In the wing joint of a small drone, a 13 mm roller runs between an upper and a lower curved rail. We need the upright that joins the rails at each end of their track. Heights are from the roller's centre.

- The roller needs 0.3 mm to each rail, whatever the thickness of the wood used around it.
- Each rail ends in a tab 3 mm wide that reaches 3 mm past the track. A packer behind the rail has the same tab. Together they are 5.5 to 6.3 mm thick.
- The frames outside the rails end at ±18.7 mm, and the upright ends flush with them.
- Lift pulls the rails apart with about 40 N at each upright. If the wing overruns, the roller strikes the upright's face.

Forty a year, in a glued wooden structure.

The roller gap must not depend on a stack of sheets, so I let one cut dimension set it. The post has two slots with a 13.6 mm land between them, and both rails seat on that land. That gives the 13 mm roller 0.3 mm on each side.

Each slot is 6.45 mm high, which takes the thickest rail and packer at 6.3 mm; glue fills what thinner ones leave. At 3.15 mm wide it lets the 3 mm tabs slide in.

The post is 3 mm plywood, 11 mm wide and 37.4 mm high, cut by laser. The tabs reach just through it. Beside each slot 3.9 mm of wood remains on either hand, so 40 N gives 40 / (2 x 3.9 x 3) = 1.7 MPa. The plain face toward the track serves as the stop.

The model, in CadQuery:

```python
"""Post. Ties the upper rails to the lower, and ends the roller's track. The rails seat on the land between its slots, which alone sets the roller's gap."""

import cadquery as cq

PLY = 3
SLOT_PLAY = 0.15
ROLLER = (6, 13, 5)
ROLLER_PLAY = 0.3
RAIL_Z = ROLLER[1] / 2 + ROLLER_PLAY
PLY_SCATTER = 0.2  # a sheet may be so much thicker or thinner
PACKER = 2.9
BOX_Z = RAIL_Z + PACKER + 3 * PLY
POST_WIDTH = 11

slot = PLY + PACKER + 2 * PLY_SCATTER + SLOT_PLAY
post = (
    cq.Workplane("XY")
    .rect(POST_WIDTH, 2 * BOX_Z)
    .rarray(1, 2 * RAIL_Z + slot, 1, 2)
    .rect(PLY + SLOT_PLAY, slot)
    .extrude(PLY)
)

result = post
```
